- Stops a hollow-shaft gearbox from turning with the shaft that it drives. One pattern serves the bridge, trolley and hoist drives.
- Datum: the shaft's axis and the gearbox's mounting face.
- The gearbox has M12 threads at ±45, ±45 mm. A hollow shaft of 65 mm turns flush with its face.
- A fixed pin stands parallel to the shaft, 150 mm away. It carries a rubber bush, 60 mm outside and 40 mm long, which starts 1 mm from the face.
- Screw heads on the bearing housing begin 62 mm from the face.
- The hoist's peak torque is 2,200 Nm.
- 48 pieces a year, indoors.

At 150 mm, 2,200 Nm becomes 14.7 kN at the pin. A flat plate is strong enough: S355, 20 mm thick, laser-cut, then drilled and bored. For the bush it is too thin, so the eye carries a ring.

The weakest section runs through the two screw holes nearest the pin. It sees 14.7 kN × 105 mm = 1.54 kNm on about 39,000 mm³, which is 39 MPa. The eye is 84 mm wide and leaves 12 mm of wall round the bush. The bush seat is bored, because a cut edge wouldn't hold a press fit, and has a small lead-in.

The bush reaches from 1 to 41 mm off the gearbox's face and the plate ends at 20, so the plate alone holds only 19 of the bush's 40 mm. The 14.7 kN acts at the bush's middle, 21 mm off the face and so outside such a seat, where it can tip the bush and work it loose. The S355 ring, 80 mm outside and 20 mm long, sits on the side away from the gearbox and lengthens the seat to 40 mm. That holds 39 mm of the bush, with the force near the seat's middle. The ring is bevelled, welded on all round with a 5 mm seam, then bored to 60 mm in one pass with the plate. It stands 2 mm inside the eye's edge, which gives the seam a ledge. The lead-in is at the ring's end, where the bush goes in.

A 70 mm hole clears the turning hollow shaft. The body is 130 mm square with 18 mm corners, so each 13.5 mm screw hole keeps ample edge. Plate and M12 screw heads together take 32 mm of the 62 available, plate and ring 40.

CAD program (OpenSCAD, mm):

```openscad
// Torque arm.

$fn = 96;
eps = 0.01;

CLEAR_12 = 13.5;  // ISO 273
AXLE_D = 45;
HOUSING_SCREWS = [for (s = [-1, 1], t = [-1, 1]) [45 * s, 45 * t]];
ARM_L = 150;
TORQUE_ARM_T = 20;
ARM_EYE_D = 84;
ARM_BUSH = [30, 60, 40];
ARM_RING = [80, 20];  // diameter, length: it lengthens the bush's seat
CORNER_R = 18;

module holes(d, places, top)
    for (p = places)
        translate([p[0], p[1], -eps])
            cylinder(d = d, h = top + 2 * eps);

// Bored through holes with a lead-in at the face z = top.
module seats(d, places, top) {
    lead = 0.5;
    holes(d, places, top);
    for (p = places)
        translate([p[0], p[1], top - lead])
            cylinder(r1 = d / 2, r2 = d / 2 + lead + eps, h = lead + eps);
}

module plate() {
    eye = [for (a = [-75 : 2.5 : 75])
        [ARM_L + ARM_EYE_D / 2 * cos(a), ARM_EYE_D / 2 * sin(a)]];
    offset(r = CORNER_R) offset(delta = -CORNER_R)
        polygon(concat(eye, [[65, 65], [-65, 65], [-65, -65], [65, -65]]));
}

module torque_arm()
    difference() {
        union() {
            linear_extrude(TORQUE_ARM_T) plate();
            // welded on, then bored in one pass with the plate
            translate([ARM_L, 0, TORQUE_ARM_T - eps])
                cylinder(d = ARM_RING[0], h = ARM_RING[1] + eps);
        }
        holes(AXLE_D + 25, [[0, 0]], TORQUE_ARM_T);
        holes(CLEAR_12, HOUSING_SCREWS, TORQUE_ARM_T);
        seats(ARM_BUSH[1], [[ARM_L, 0]], TORQUE_ARM_T + ARM_RING[1]);
    }

torque_arm();
```
